Cables and air tubes drop through a fixed steel stem on a robot's elbow and twist by up to 152° each way as the arm moves, so they must be kept off the steel and its edges. The stem's bore is 26 mm and 60 mm long, its upper end is 30 mm across outside, and the bundle, which bends in sharply from a hose above, holds three 8 mm cables, one of 6 mm, one of 3 mm and two 4 mm tubes, about 22.4 mm in all. It should stay in place without screws; 25 a year.

Rubbing cables want a smooth, slippery wall, and there are only 3.6 mm between bundle and steel, counted across the diameter. I turn a thin sleeve from acetal, which slides well without grease.

The bore is 23 mm, just over the bundle's 22.4 mm. The outside is 26.06 mm, so it presses into the stem by 0.06 mm and needs no other fixing. That leaves a wall of 1.5 mm.

The cables bend in at the top, so the liner ends there in a lip 4 mm high with a 3 mm radius at the mouth. The lip rests on the stem's end and sets the depth. At 30 mm it is no wider than the stem. At the bottom the sleeve runs 2 mm past the steel, so the cables leave over plastic there too. Small chamfers help it start into the bore.

The model, in CadQuery:

```python
"""Stem liner."""

import cadquery as cq

LEAD_IN = 0.5
TURRET_ROOF = 6
STEM_BORE = 26
STEM_H = 54
LINER_BORE, LINER_LIP, LINER_LIP_H, LINER_R, LINER_TAIL = 23, 30, 4, 3, 2  # keeps the cables off the stem

outside, end = STEM_BORE + 0.06, -STEM_H - TURRET_ROOF - LINER_TAIL
liner = (
    cq.Workplane("XZ")
    .polyline([
        (LINER_BORE / 2, end),
        (outside / 2, end),
        (outside / 2, 0),
        (LINER_LIP / 2, 0),
        (LINER_LIP / 2, LINER_LIP_H),
        (LINER_BORE / 2, LINER_LIP_H),
    ])
    .close()
    .revolve(360, (0, 0), (0, 1))
    .faces("<Z").edges().chamfer(LEAD_IN)
    .faces(">Z").edges(cq.selectors.RadiusNthSelector(0)).fillet(LINER_R)
)

result = liner
```
